Two identical cores, end to end on one shaft, carry the magnets of a servo motor: 60,000 cores a year. Each is 45 mm long. Sizes are from the shaft axis.

The shaft is 21.97 mm across where they sit. One key, 6 wide, stands up to 13.5 from the axis and reaches 16 mm into each core, the last 3 mm of that rounded. The cores slide on and are bonded.

Eight magnets go on each core. They are 45 long, with an inner radius of 23, and each spans 40.8°. They must sit evenly without a jig. The magnets of one core have to stand 7.5° round from those of the other, with both cores on the same straight key.

Each core passes 3.6 N·m at peak and turns at up to 4,000 rpm, so it should be near balance by itself. The drive wants a heavy rotor: don't save weight.

The magnets turn with the core, so its flux is nearly steady and it can be solid. Pressed and sintered steel gives ribs, keyway and groove in one stroke; only the bore is ground, to 22 mm.

Eight ribs, 1.5 mm wide and 0.8 mm high, part the magnets on the 46 mm outside, with 0.1 mm of play at each side. The keyway lies 3.75° off the middle of a magnet. Turn the second core end for end and its magnets lie 3.75° to the other side, which makes the 7.5°.

The keyway is 6.2 mm wide and 2.8 mm deep, clear of the key's top, so the key never wedges the bore open. It presses with 3.6 N·m / 11 mm = 327 N on about 13 × 2.5 mm, some 10 MPa.

Opposite lies a groove 4.3 mm wide that balances what the short key leaves empty. It is too narrow to take the key by mistake. There are no lightening holes.

The model, in FreeCAD:

```python
"""Rotor core."""

import FreeCAD as App
import Part
from FreeCAD import Vector

STACK_L = 90
POLES, SKEW = 8, 7.5
CORE_D, CORE_L, CORE_BORE = 46, STACK_L / 2, 22
CORE_RIB, CORE_CHAMFER = (1.5, 0.8), (0.4, 0.2)  # the chamfer ends in a flat
BALANCE_GROOVE_W = 4.3  # opposite the keyway, balances what the key leaves empty; too narrow to take the key
KEY_W = 6
HUB_KEYWAY_W = KEY_W + 0.2
HUB_KEYWAY_DEPTH = 2.8


def groove(width, y):
    """A bar along the core, centred on y, with its long edges rounded."""
    bar = Part.makeBox(width, 2 * HUB_KEYWAY_DEPTH, CORE_L,
                       Vector(-width / 2, y - HUB_KEYWAY_DEPTH, -CORE_L / 2))
    long_edges = [e for e in bar.Edges if e.BoundBox.ZLength > CORE_L / 2]
    return bar.makeFillet(0.25, long_edges)


def core_outline(bore):
    """Ribs part the magnets; the keyway lies half the skew off a pole, so a core that is turned over is offset by all of it."""
    base = Vector(0, 0, -CORE_L / 2)
    body = Part.makeCylinder(CORE_D / 2, CORE_L, base)
    rib = Part.makeBox(2 * CORE_RIB[1], CORE_RIB[0], CORE_L,
                       Vector(CORE_D / 2 - CORE_RIB[1], -CORE_RIB[0] / 2, -CORE_L / 2))
    start = (360 / POLES + SKEW) / 2
    ribs = [rib.rotated(Vector(0, 0, 0), Vector(0, 0, 1), start + i * 360 / POLES) for i in range(POLES)]
    body = body.multiFuse(ribs).removeSplitter()
    body = body.cut(Part.makeCylinder(bore / 2, CORE_L, base))
    body = body.cut(groove(HUB_KEYWAY_W, -CORE_BORE / 2))
    body = body.cut(groove(BALANCE_GROOVE_W, CORE_BORE / 2))
    return body.removeSplitter()


bore = CORE_BORE

(depth, flat), end = CORE_CHAMFER, CORE_L / 2
core = core_outline(bore)
for way in (1, -1):
    core = core.cut(Part.makeCone(CORE_BORE / 2 + flat, CORE_BORE / 2 + flat + depth, depth,
                                  Vector(0, 0, way * (end - depth)), Vector(0, 0, way)))

result = core.removeSplitter()
Part.show(result)
```
